I need a small manifold that meters flushing air into the sealed housings of a painting robot. The housings hold about 148 l and must be flushed five times in four minutes, so it has to pass roughly 185 l/min from a 4 bar supply, without adjustment.

It stands on a steel floor plate with two M5 threads, 74 mm apart. The supply hose arrives parallel to the plate and to the line of those threads; the outlet hose leaves straight up. Both hoses have push-in fittings with M10x1 studs, 8 mm long. The air is clean and dry, and the manifold sits inside the robot's base. We build 400 a year.

A fixed drilled hole meters the air, since nobody should be able to adjust it. At 4 bar gauge the flow is choked, at about 0.2 l/s per mm² and bar absolute. A 2.2 mm hole, 3.8 mm², gives 3.8 × 5 × 0.2 × 0.8 = 3.0 l/s, or 182 l/min.

The block is milled from aluminium, 36 × 90 × 30 mm. A 7 mm gallery is drilled 50 mm deep through the inlet port and stops inside the block, so it needs no plug. The outlet port is drilled from the top until 3.5 mm of metal is left above the gallery, and the metering hole goes through that. A short hole is quick to drill and easy to clear.

Both ports are tapped 10 mm deep for the 8 mm studs. The two 5.5 mm screw holes lie 15 mm to one side of the ports, which keeps them clear of the gallery.

The model, in build123d:

```python
"""Purge manifold."""

from build123d import *

PITCH = {3: 0.5, 4: 0.7, 5: 0.8, 6: 1, 8: 1.25, 10: 1.5, 12: 1.75, 16: 2, 20: 2.5}
CLEARANCE = {3: 3.4, 4: 4.5, 5: 5.5, 6: 6.6, 8: 9, 10: 11, 12: 13.5, 16: 17.5, 20: 22}
PORT, PORT_PITCH, PORT_DEPTH = 10, 1, 9  # fluid ports for DIN 3852 studs M10x1, 8 long
PURGE_SIZE = (36, 90, 30)
PURGE_ORIFICE = 2.2
UP = (Align.CENTER, Align.CENTER, Align.MIN)
DOWN = (Align.CENTER, Align.CENTER, Align.MAX)
CUT = Mode.SUBTRACT


def lift(z):
    return Pos(0, 0, z)


def both_sides(points, z=0):
    return [Pos(x, side * y, z) for x, y in points for side in ((1, -1) if y else (1,))]


def on(place, places, z=0):
    return [place * p * lift(z) for p in places]


def drill(places, d, depth, above=0):
    with Locations(*[p * lift(above) for p in places]):
        Cylinder(d / 2, depth + above, align=DOWN, mode=CUT)


def tap(places, size, depth, pitch=None, through=False):
    """Tapped holes; a blind one is drilled three pitches deeper."""
    pitch = pitch or PITCH[size]
    drill(places, size, depth)
    if not through:
        drill(places, round(size - pitch + 0.01, 1), depth + 3 * pitch)


PURGE_BOLTS = both_sides([(11, PURGE_SIZE[1] / 2 - 8)])
PURGE_PORT = Pos(-4, 0, PURGE_SIZE[2])
PURGE_INLET = Pos(-4, -PURGE_SIZE[1] / 2, 10) * Rot(90, 0, 0)

with BuildPart() as block:
    Box(*PURGE_SIZE, align=UP)
    drill(on(lift(PURGE_SIZE[2]), PURGE_BOLTS), CLEARANCE[5], PURGE_SIZE[2])
    tap([PURGE_PORT, PURGE_INLET], PORT, PORT_DEPTH + 1, PORT_PITCH)
    drill([PURGE_PORT], PURGE_ORIFICE, 20)
    drill([PURGE_INLET], 7, 50)

result = block.part
```
